The left side of a swing-out cassette cradle turns on this block. Measure from the pivot axis: y back, z up, and x outward from the face where the thick rod's mount bolts on.

- Mount: on x 0, two 4.5 mm holes at y 30, z 7.5 and −13.5.
- Pivot: a flanged bush, 10 mm outside, 9 long plus a 1 mm flange, facing a fixed pivot block. That block fills x 12 to 23, back to y 11.5 and up to z 10, its rear top corner bevelled 6.5 mm.
- Cradle bar: rear face at y −11, holes at x 5.4, z ±8.5.
- Thin rod: 9.5 mm diameter, running back along y at x 16.5, z −18.
- Deck: z −25.5.

The cradle swings 90°, its rear rising. Swung out, this side carries 20 N at 78 mm and 13.5 N at 73 mm from the pivot. Cleanroom air; 300 a year.

Four parts meet here, and their positions decide how the cradle sits, so I mill one solid block of 6061-T6 from three sides.

A tongue 10.8 mm wide runs forward beside the pivot block. With the bush's 1 mm flange, that leaves 0.2 mm of side play. Its front face takes the bar on two M3 threads.

Behind the pivot block the body widens to 25 mm to reach the thin rod. It starts at y 14.5. The pivot block's farthest corner in its path is 12 mm from the axis, so the body swings past with 2.5 mm to spare. Its underside stays 1 mm above the deck.

The thin rod sits 29 mm deep, three diameters, in a 9.53 mm bore, held by two countersunk M4 screws from outside. The mount's M4 threads are 8.5 mm deep, so that their core holes stop short of that bore.

The load, 20 × 78 + 13.5 × 73 = 2,550 N mm, is small for a tongue 36 mm high.

The part in OpenSCAD (millimetres):

```openscad
// Left side block.

$fn = 96;
eps = 0.01;

// Rotations that turn +z to the way a face looks
RIGHT = [0, 90, 0];
LEFT = [0, -90, 0];
BACK = [-90, 0, 0];
FRONT = [90, 0, 0];

SIDES = [-1, 1];
PITCH = [[1.6, 0.35], [2, 0.4], [2.5, 0.45], [3, 0.5], [4, 0.7], [5, 0.8], [6, 1]];
CLEAR = [[2, 2.2], [2.5, 2.9], [3, 3.4], [4, 4.5], [5, 5.5], [6, 6.6], [8, 9]];
FLAT_HEAD = 2.24;
BUSH_D = 10;
SIDE_X = 98.5;
SIDE_T = 25;
SIDE_Y = [14.5, 43.5];
SIDE_Z = [-24.5, 18.5];
SIDE_CHAMFER = 1;
TONGUE_T = 10.8;
TONGUE_R = 5.5;
TONGUE_FRONT = -11;
BAR_Z = [-17.5, 19];
BAR_SCREW_Z = [-8.5, 8.5];
MOUNT_SCREW_Y = 30;
MOUNT_PITCH = 21;
MOUNT_Z = (SIDE_Z[0] + SIDE_Z[1]) / 2;
MOUNT_SCREW_Z = [for (s = SIDES) MOUNT_Z + s * MOUNT_PITCH / 2];
THIN_X = 115;
THIN_Z = -18;
THIN_D = 9.5;
THIN_SCREW_Y = [21, 37];
THIN_SOCKET_D = THIN_D + 0.03;

// A hole into a face that looks along way
module drilled(point, way, diameter, depth) {
    translate(point) rotate(way) translate([0, 0, -depth])
        cylinder(d = diameter, h = depth + eps);
}

// Blind thread, with the core hole three pitches deeper
module tapped(point, way, thread, depth) {
    pitch = lookup(thread, PITCH);
    drilled(point, way, thread, depth);
    drilled(point, way, thread - pitch, depth + 3 * pitch);
}

module countersunk(point, way, thread, through) {
    radius = FLAT_HEAD * thread / 2;
    drilled(point, way, lookup(thread, CLEAR), through);
    translate(point) rotate(way) translate([0, 0, 1 - radius])
        cylinder(r1 = 1, r2 = radius + 1, h = radius);
}

module body() {
    c = SIDE_CHAMFER;
    translate([0, 0, SIDE_Z[0]])
        linear_extrude(SIDE_Z[1] - SIDE_Z[0])
            polygon([
                [0, SIDE_Y[0]],
                [SIDE_T, SIDE_Y[0]],
                [SIDE_T, SIDE_Y[1] - c],
                [SIDE_T - c, SIDE_Y[1]],
                [c, SIDE_Y[1]],
                [0, SIDE_Y[1] - c]
            ]);
}

// Tongue, with the fillet under its root
module tongue() {
    rotate([90, 0, 90]) linear_extrude(TONGUE_T) {
        translate([TONGUE_FRONT, BAR_Z[0]])
            square([SIDE_Y[0] - TONGUE_FRONT + eps, SIDE_Z[1] - BAR_Z[0]]);
        translate([SIDE_Y[0] - TONGUE_R, BAR_Z[0] - TONGUE_R])
            difference() {
                square(TONGUE_R + eps);
                circle(TONGUE_R);
            }
    }
}

// From the pivot axis on the block's inner face
module side_block() {
    difference() {
        union() {
            body();
            tongue();
        }
        drilled([0, 0, 0], LEFT, BUSH_D, TONGUE_T + eps);
        drilled([THIN_X - SIDE_X, SIDE_Y[1], THIN_Z], BACK,
                THIN_SOCKET_D, SIDE_Y[1] - SIDE_Y[0] + eps);
        for (y = THIN_SCREW_Y)
            countersunk([SIDE_T, y, THIN_Z], RIGHT, 4, SIDE_X + SIDE_T - THIN_X);
        for (z = MOUNT_SCREW_Z)
            tapped([0, MOUNT_SCREW_Y, z], LEFT, 4, 8.5);
        for (z = BAR_SCREW_Z)
            tapped([TONGUE_T / 2, TONGUE_FRONT, z], FRONT, 3, 7);
    }
}

mirror([1, 0, 0]) side_block();
```
